Upper housing of a pool cleaner. Datum: centre axis, pool floor z = 0, travel along x; sizes in mm.

1. Tray below: rim radius 155, 153 inside, at z 55.5; wheel hoods of radius 48.6 about z 42.5, beyond y ±118.4.
2. A sealed pod drops in from above: flange radius 67.4, underside z 102, six screws at radius 62.5 from 0°. Below the flange the pod's radius at the screws is 58. The flange has a notch at 186°, 3 wide, from radius 65 outward.
3. A water cover stands on top at z 106. Its twelve ducts, 37 wide inside, are at radius 81 from 15°. A 2.4 peg under it is at radius 100.8, 195°.
4. It holds down filters at z 70, at radius 145 to 150 and at radius 76 on both axes.
5. Four clips, 28 wide, at 45°: 3.8 stubs, radius 152.6, z 73.5.
6. Lifting flap at 45°: radius 111 to 139, 39° wide, hinge at radius 98, z 99.6; 70 N. A keeper holds the hinge from below: two screws in line with it, 13 to either side, z 95.6.
7. Wheel sensor: screws at x ±6, y 104.5, z 94.
8. Four trim strips, radius 142 to 147; a 2.5 float cord.
9. Sun, chlorine. 40,000 a year.

Years of sun point to ASA. The shell is injection moulded with walls of 3.5 mm, and four slides form the clip windows and stub seats.

Water passes the top through twelve ports of 32 mm, one under each duct. At 1 litre a second the roughly 9,300 mm² that the pod's flange leaves open keep the speed near 0.1 m/s. Ribbed teeth remain between them.

Six ears reach inward under the pod's flange at z 102, so the pod rests on them before any screw is driven. A small key lets it in one way only.

Sixteen ribs inside the skirt do two jobs: they centre the shell in the tray and press on the filters' rim at z 70. Four cross-shaped posts hold the filters' spokes against suction.

The wheel arches have a rebate that closes over the tray's hoods. Ledges under the flap's sides shut the gaps there. Each trim groove has one round hole and two slots, so the strip is located once and can still shrink.

CAD program (CadQuery, mm):

```python
"""Shell."""

from math import radians, tan
import cadquery as cq

WALL = 3.5
RIB = 2.2
DRAFT = 0.6
GLUE = 0.1  # on the diameter of glued seats
PILOT_D = 2.3
COARSE_D = 3.6
BOSS_D = 6.4
RIM_Z = 55.5
SEAT_R = 153
SEAT_Z = 51
TUBE_Z = 70
WELL_R, WELL_Y = 46, 121
HOOD_R = 48.6
HOOD_LAP = 1.4
WHEEL_R = 42.5
FILTER_T = 3
SPOKE_W = 8
FINE_Z = TUBE_Z - FILTER_T
FILTER_POST_R, FILTER_POST_W = 76, 11
SKIRT_R = 155.6
EDGE_Z = 92
TRIM_R0, TRIM_Z0, TRIM_R1, TRIM_Z1, TRIM_T, TRIM_GAP = 141.6, 102.3, 147.5, 98, 2.2, 0.6
TRIM_PEGS, TRIM_PEG_D, TRIM_SLOT_L = (-30, 0, 30), 2.5, 3.4
DECK_R, DECK_Z = 110, 106
DECK_SEAM_R, SEAM_W, SEAM_DEPTH = 108.6, 0.6, 0.4
SLOPE_R, SLOPE_Z = 141, 102.8
THROAT_R, PORT_R = 68, 16
SHELL_RIBS = (-23, -10, 10, 23)
CORD_R, CORD_ANGLE, CORD_HOLE_D = 124, 22, 4.5
SENSOR_Y = 104.5
SENSOR_PITCH = 12
SENSOR_Z = 94
KEY_ANGLE, KEY_R, KEY_W = 186, 65, 3  # the pod goes into the shell one way only
CROWN_PEG_ANGLE, CROWN_PEG_R, CROWN_PEG_D = 195, 100.8, 2.4  # and so does the water cover, by its peg
CLIP_W = 28
CLIP_X = 152.6
CLIP_Z = 73.5
CLIP_STUB_D = 3.8
CLIP_HEEL = 4.5
WINDOW_Z = 80.5
BARB, BARB_X, BARB_Y = 0.45, 1.27, 16
HATCH_ANGLE = 45
HATCH_ARC = 40
HATCH_R = 139.5
HATCH_T = 2.3
HATCH_X = 98
NECK_R0 = 13.1
NECK_T = 5.2
HATCH_LEDGE_ARC = 2
KEEPER_Y = 13
KEEPER_Z = 95.6
LOBES = 12
LOBE_R = 81
POST_R = 62.5
DOME_Z = 102
POD_FLANGE_R = 58
SEAM = 7  # where a full turn begins, clear of ribs and bosses
ORIGIN = [cq.Location()]


def lean(height):
    """How far a drafted wall of that height leans in."""
    return abs(height) * tan(radians(DRAFT))


def around(count, start=0, r=0):
    """Places spread evenly about the upright axis, each with its x pointing outward."""
    return [cq.Location((0, 0, 0), (0, 0, 1), start + 360 * k / count) * cq.Location((r, 0, 0)) for k in range(count)]


def box(x0, x1, y0, y1):
    return [(x0, y0), (x1, y0), (x1, y1), (x0, y1)]


def wedge(a, b, root, tip):
    """The section of a rib from a to b at its root, which narrows by the draft toward its tip."""
    return [(a, root), (b, root), (b - lean(tip - root), tip), (a + lean(tip - root), tip)]


def place(feature, at):
    return cq.Workplane().newObject([feature.val().moved(spot) for spot in at])


def turned(points, at=ORIGIN, arc=360):
    """A section (r, z) revolved about z; a part of a turn lies evenly about x."""
    body = cq.Workplane("XZ").polyline(points).close().revolve(arc, (0, 0, 0), (0, 1, 0))
    return place(body.rotate((0, 0, 0), (0, 0, 1), -arc / 2 if arc < 360 else SEAM), at)


def post(d, root, tip, at=ORIGIN):
    """A drafted round boss, d across at its tip."""
    return turned([(0, root), (d / 2 + lean(tip - root), root), (d / 2, tip), (0, tip)], at)


def rod(d, z0, z1, at=ORIGIN):
    return turned(box(0, d / 2, z0, z1), at)


def pilot(mouth, end, at=ORIGIN, d=PILOT_D):
    """The cored hole for a thread-forming screw, with its lead-in."""
    lead, taper = 0.5 if end > mouth else -0.5, lean(end - mouth) / 2
    return turned([(0, mouth), (d / 2 + 0.3, mouth), (d / 2 + taper, mouth + lead), (d / 2 - taper, end), (0, end)], at)


def block(side, front, at=ORIGIN):
    """A feature with the outline side (x, z) and the outline front (y, z)."""
    feature = (
        cq.Workplane("XZ").polyline(side).close().extrude(200, both=True)
        .intersect(cq.Workplane("YZ").polyline(front).close().extrude(200, both=True))
    )
    return place(feature, at)


def across(side, y0, y1, at=ORIGIN):
    """An outline (x, z) extruded from y0 to y1."""
    return place(cq.Workplane("XZ", origin=(0, y0, 0)).polyline(side).close().extrude(y0 - y1), at)


ALONG_Y = cq.Location((0, 0, 0), (1, 0, 0), -90)  # z along +y
SIDES = around(2)
CORNERS = around(4, 45)
POSTS = around(6, 0, POST_R)
HATCH = around(1, HATCH_ANGLE)
KEEPER_SCREWS = [HATCH[0] * cq.Location((HATCH_X, s * KEEPER_Y, 0)) for s in (-1, 1)]
SENSOR_SCREWS = [cq.Location((s * SENSOR_PITCH / 2, SENSOR_Y, 0)) for s in (-1, 1)]


def deck_z(r):
    """Height of the shell's sloping top."""
    return DECK_Z - (r - DECK_R) * (DECK_Z - SLOPE_Z) / (SLOPE_R - DECK_R)


def hatch_underside(x):
    return deck_z(x) - HATCH_T


def flap_edge_z(r):
    """Underside of the handhold flap at its two sides."""
    return deck_z(r) - 3.6 + 0.6 * (r - FLAP_R0 - 2.5) / (FLAP_R1 - FLAP_R0 - 2.5)


FLAP_R0, FLAP_R1 = DECK_R + 1.1, HATCH_R - 0.5
HATCH_LEDGE_R = HATCH_X + NECK_R0 + NECK_T + 1
TRIM_MID_R = (TRIM_R0 + TRIM_R1) / 2


def make_shell():
    under, skirt, back = DECK_Z - WALL, SKIRT_R - WALL, CLIP_X - CLIP_HEEL
    nearest = cq.selectors.NearestToPointSelector
    profile = (
        cq.Sketch()
        .polygon([
            (THROAT_R, DECK_Z), (DECK_R, DECK_Z), (SLOPE_R, SLOPE_Z), (TRIM_R0, TRIM_Z0), (TRIM_R1, TRIM_Z1), (SKIRT_R - 0.5, EDGE_Z), (SKIRT_R, RIM_Z),
            (skirt + 0.1, RIM_Z), (skirt - 0.4, EDGE_Z - 2.2), (SLOPE_R - 1.2, SLOPE_Z - 3.9), (DECK_R, under), (THROAT_R, under), (THROAT_R, DECK_Z),
        ])
        .vertices(nearest((SKIRT_R - 0.5, EDGE_Z, 0))).fillet(1.2).reset()
        .vertices(nearest((skirt - 0.4, EDGE_Z - 2.2, 0))).fillet(2).reset()
        .vertices(nearest((SLOPE_R - 1.2, SLOPE_Z - 3.9, 0))).fillet(3).reset()
    )
    shell = (
        cq.Workplane("XZ").placeSketch(profile).revolve(360, (0, 0, 0), (0, 1, 0))
        .rotate((0, 0, 0), (0, 0, 1), SEAM)
        .cut(turned(box(DECK_SEAM_R - SEAM_W / 2, DECK_SEAM_R + SEAM_W / 2, DECK_Z - SEAM_DEPTH, DECK_Z)))
    )

    # Ports under the water cover's ducts, ribbed teeth between them, and ears for the pod
    ear = DOME_Z - WALL
    shell = (
        shell.cut(rod(2 * PORT_R, under, DECK_Z, around(LOBES, 180 / LOBES, LOBE_R)))
        .union(block([(THROAT_R + 1, under + 1), (THROAT_R + 1.1, under - 4), (88, under - 4), (94, under + 1)],
                     wedge(-RIB / 2, RIB / 2, under + 1, under - 4), around(LOBES)))
        .union(block([(POD_FLANGE_R + 0.4, ear), (THROAT_R + 2.8, ear), (THROAT_R + 3, under + 1), (THROAT_R - 0.2, under + 1), (THROAT_R - 0.25, DOME_Z), (POD_FLANGE_R + 0.4, DOME_Z)],
                     wedge(-4.6, 4.6, under + 1, ear), around(len(POSTS))))
        .cut(rod(COARSE_D, ear, DOME_Z, POSTS))
    )

    # A key for the notch in the pod's flange and a hole for the water cover's peg
    shell = (
        shell.union(across(box(KEY_R + 0.2, THROAT_R + 0.2, under, DECK_Z - 0.5), 0.15 - KEY_W / 2, KEY_W / 2 - 0.15, around(1, KEY_ANGLE)))
        .cut(rod(CROWN_PEG_D + 0.3, under, DECK_Z, around(1, CROWN_PEG_ANGLE, CROWN_PEG_R)))
    )

    # Ribs that centre the shell in the tray, and press both filters down inside their seat, where the frames can give
    fine, foot = FINE_Z + FILTER_T, SEAT_Z + FILTER_T + 0.4
    shell = shell.union(block(
        [(SLOPE_R + 3.5, fine), (SEAT_R - 2.4, fine), (SEAT_R - 2.2, foot), (SEAT_R - 0.6, foot), (SEAT_R - 0.2, RIM_Z), (skirt + 1, RIM_Z), (skirt + 1, EDGE_Z - 1.5), (SLOPE_R + 2.8, TRIM_Z1 - 0.7)],
        wedge(-1.15, 1.15, TRIM_Z1, SEAT_Z + FILTER_T), [spot for a in SHELL_RIBS for spot in around(4, 45 + a)]))

    # Four cross-shaped posts hold the filters' spokes down against the suction
    half, root, foot = FILTER_POST_W / 2, under + 0.5, FINE_Z + FILTER_T + 0.2
    filter_posts = around(4, 0, FILTER_POST_R)
    shell = (
        shell.union(block(wedge(-half, half, root, foot), wedge(-1.2, 1.2, root, foot), filter_posts))
        .union(block(wedge(-1.2, 1.2, root, foot), wedge(-SPOKE_W / 2, SPOKE_W / 2, root, foot), filter_posts))
    )

    # Wheel arches, with a rebate that closes on the tray's hood
    axle = cq.Workplane("XZ", origin=(0, -WELL_Y, WHEEL_R))
    well = axle.circle(WELL_R + 0.5).extrude(160 - WELL_Y)
    hood = axle.circle(HOOD_R + 0.1).extrude(160 - WELL_Y).intersect(
        turned([(0, RIM_Z - 1), (skirt + HOOD_LAP + 0.4, RIM_Z - 1), (skirt + HOOD_LAP, EDGE_Z), (0, EDGE_Z)]))
    shell = shell.cut(place(well, SIDES)).cut(place(hood, SIDES))

    # A pocket behind each clip, its window, and seats for its stubs
    half = CLIP_W / 2 + 0.3
    shell = (
        shell.union(block([(back - 2.3, RIM_Z), (skirt + 0.8, RIM_Z), (skirt + 0.8, EDGE_Z - 1.5), (back - 2.8, TRIM_Z1 - 2.3)],
                          wedge(-half - 5, half + 5, TRIM_Z1, RIM_Z), CORNERS))
        .cut(block([(back - 0.2, RIM_Z), (160, RIM_Z), (160, WINDOW_Z), (skirt - 0.8, WINDOW_Z), (skirt - 0.9, EDGE_Z - 2), (back + 0.25, EDGE_Z + 0.5)],
                   wedge(-half - 0.15, half + 0.15, RIM_Z, EDGE_Z + 1), CORNERS))
    )
    seat = CLIP_STUB_D / 2 + 0.1
    stubs = [corner * cq.Location((CLIP_X, 0, CLIP_Z)) for corner in CORNERS]
    # The core forms the back of each seat's barb through a groove from below
    draft, root = lean(CLIP_Z - RIM_Z + 1) + 0.02, RIM_Z - 1 - CLIP_Z
    seat_end = [(0, seat), (6, seat + 0.1), (6, -seat - 0.1), (0, -seat)]
    shell = (
        shell.cut(block(wedge(-seat - draft, BARB_X + draft, root, 0), wedge(-BARB_Y - draft, BARB_Y + draft, root, 0), stubs))
        .cut(rod(2 * seat, -half - 3.6, half + 3.6, [stub * ALONG_Y for stub in stubs]))
        .cut(across([(0, -seat), (6, -seat - 0.1), (6, seat + 0.4), (2.3, seat), (1.45, seat - BARB), (0, seat - BARB)], -BARB_Y, BARB_Y, stubs))
        .cut(across(seat_end, -half - 3.6, -BARB_Y, stubs))
        .cut(across(seat_end, BARB_Y, half + 3.6, stubs))
    )

    # Grooves for the trim, each with a hole for its middle peg and slots along the groove for the outer two
    slot = cq.Workplane(origin=(0, 0, EDGE_Z)).slot2D(TRIM_SLOT_L, TRIM_PEG_D + 2 * GLUE, 90).extrude(TRIM_Z0 - EDGE_Z)
    shell = (
        shell.cut(turned([(TRIM_R0, TRIM_Z0 + 1), (TRIM_R0, TRIM_Z0 - TRIM_T), (TRIM_R1, TRIM_Z1 - TRIM_T), (TRIM_R1, TRIM_Z0 + 1)], around(4), 90 - TRIM_GAP))
        .cut(rod(TRIM_PEG_D + GLUE, EDGE_Z, TRIM_Z0, around(4, 0, TRIM_MID_R)))
        .cut(place(slot, [spot for a in TRIM_PEGS if a for spot in around(4, a, TRIM_MID_R)]))
    )

    # Handhold, with ledges that shut the gaps round its flap
    shell = shell.cut(turned(
        [(DECK_R, DECK_Z + 1), (DECK_R, DECK_Z - 0.3), (DECK_R + 1.7, DECK_Z - 2), (DECK_R + 1.7, TRIM_Z1), (HATCH_R - 3, TRIM_Z1), (HATCH_R - 3, hatch_underside(HATCH_R - 3)),
         (HATCH_R, hatch_underside(HATCH_R)), (HATCH_R, DECK_Z + 1)], HATCH, HATCH_ARC))
    r0, r1 = HATCH_LEDGE_R, HATCH_R - 1
    for s in (-1, 1):
        shell = (
            shell.union(turned([(r0, flap_edge_z(r0) - 0.1), (r1, flap_edge_z(r1) - 0.1), (r1, flap_edge_z(r1) - 2), (r0, flap_edge_z(r0) - 2)],
                               around(1, HATCH_ANGLE + s * HATCH_ARC / 2), HATCH_LEDGE_ARC))
            .union(turned([(r0, deck_z(r0) - 1), (r1, deck_z(r1) - 1), (r1, flap_edge_z(r1) - 1), (r0, flap_edge_z(r0) - 1)],
                          around(1, HATCH_ANGLE + s * (HATCH_ARC / 2 + HATCH_LEDGE_ARC / 4)), HATCH_LEDGE_ARC / 2))
        )
    shell = shell.cut(turned(
        [(0, DECK_Z), (CORD_HOLE_D / 2 + 1.8, DECK_Z), (CORD_HOLE_D / 2, deck_z(CORD_R) - 0.8), (CORD_HOLE_D / 2, TRIM_Z1), (0, TRIM_Z1)],
        around(1, CORD_ANGLE, CORD_R)))

    # Bosses for the flap's keeper and the wheel sensor
    for spots, tip in ((KEEPER_SCREWS, KEEPER_Z), (SENSOR_SCREWS, SENSOR_Z)):
        shell = shell.union(post(BOSS_D, under + 1, tip, spots)).cut(pilot(tip, under + 1.2, spots))
    return shell


result = make_shell()
```
